Design the base on which the engine and generator stand on top of a mower's deck. The deck is 2.5 mm sheet, too thin by itself under an engine that turns a cutter at 2,800 rpm. 300 a year.

Measured from the crankshaft's axis:
- Engine: 27.5 kg, four M10 bolts at ±90 mm each way, on feet 34 mm in diameter. The shaft passes down through the deck, 35 mm in diameter at its shoulder.
- Generator: 6 kg, axis 226 mm behind, shaft shoulder 24 mm. Four M8 bolts, 84 mm apart lengthwise and 124 mm across. It must slide 16 mm either way to tighten a belt.
- A cross rib under the deck lies 148 to 188 mm ahead.
- A belt-tightening lug stands 310 mm behind.

Both machines must stand at one level. Expect vibration from a cutter slightly out of balance.

One plate under both machines keeps the two belt pulleys level. I use 4 mm S235. By thickness alone it is (4/2.5)³, about four times as stiff as the deck's sheet.

At the front the plate reaches 188 mm ahead of the crankshaft, right across the rib, so the rib takes part of the engine's shake off the bare sheet. At the rear it stops 308 mm behind, just short of the lug. At the sides the outline runs 24 mm outside the engine's bolt centres. That keeps its feet 7 mm inside the edge, which is welded all round.

The engine gets four 11 mm holes and a 110 mm opening for its shaft. The generator gets four 9 mm wide slots and a 50 mm wide one for its shaft, all with 32 mm of travel.

The part in build123d (millimetres):

```python
"""Engine seat. +x is the rear; the crankshaft's axis stands at x = -120, y = 0, and the deck's top at z = 0."""

import math
from build123d import *

PLATE = 4
TUBE_W = 40
CLEAR = {3: 3.4, 4: 4.5, 5: 5.5, 6: 6.6, 8: 9, 10: 11, 12: 13}


def polar(r, angle, at=(0, 0)):
    return at[0] + r * math.cos(math.radians(angle)), at[1] + r * math.sin(math.radians(angle))


DECK_RIB_X = (-288, 215)
ENGINE_X = -120
ENGINE_BOLTS = 180
ENGINE_OPENING = 110
ENGINE_SEAT_FRONT, ENGINE_SEAT_RIM = DECK_RIB_X[0] - TUBE_W / 2, 24  # the seat reaches over the front rib, and is welded all round
GENERATOR_X = 106
GENERATOR_BOLTS = (84, 124)
GENERATOR_SLIDE = 32
GENERATOR_OPENING = 50


def tangent_angles(wheels):
    """For wheels (x, y, r) in anticlockwise order: the outward normal of the run that leaves each one."""
    return [math.degrees(math.atan2(b[1] - a[1], b[0] - a[0]) - math.acos((a[2] - b[2]) / math.dist(a[:2], b[:2])))
        for a, b in zip(wheels, wheels[1:] + wheels[:1])]


def wrap(wheels, grow=0):
    """The outline of a band round wheels (x, y, r)."""
    normals = tangent_angles(wheels)
    with BuildSketch(mode=Mode.PRIVATE) as sketch:
        with BuildLine():
            for k, (x, y, r) in enumerate(wheels):
                nx, ny, nr = wheels[(k + 1) % len(wheels)]
                turn = (normals[k] - normals[k - 1]) % 360
                ThreePointArc(*[polar(r + grow, normals[k - 1] + part * turn, (x, y)) for part in (0, 0.5, 1)])
                Line(polar(r + grow, normals[k], (x, y)), polar(nr + grow, normals[k], (nx, ny)))
        make_face()
    return sketch.sketch.face()


def engine_holes():
    with BuildSketch(mode=Mode.PRIVATE) as sketch:
        with Locations((ENGINE_X, 0)):
            Circle(ENGINE_OPENING / 2)
            with GridLocations(ENGINE_BOLTS, ENGINE_BOLTS, 2, 2):
                Circle(CLEAR[10] / 2)
        with Locations((GENERATOR_X, 0)):  # slots to tension the belt
            SlotCenterToCenter(GENERATOR_SLIDE, GENERATOR_OPENING)
            with GridLocations(*GENERATOR_BOLTS, 2, 2):
                SlotCenterToCenter(GENERATOR_SLIDE, CLEAR[8])
    return sketch.sketch


right = [(ENGINE_SEAT_FRONT + ENGINE_SEAT_RIM, ENGINE_BOLTS / 2), (ENGINE_X + ENGINE_BOLTS / 2, ENGINE_BOLTS / 2),
    (GENERATOR_X + (GENERATOR_BOLTS[0] + GENERATOR_SLIDE) / 2, GENERATOR_BOLTS[1] / 2)]
with BuildPart() as part:
    with BuildSketch():
        add(wrap([(x, y, ENGINE_SEAT_RIM) for x, y in right[::-1] + [(x, -y) for x, y in right]]))
        add(engine_holes(), mode=Mode.SUBTRACT)
    extrude(amount=PLATE)

result = part.part
```
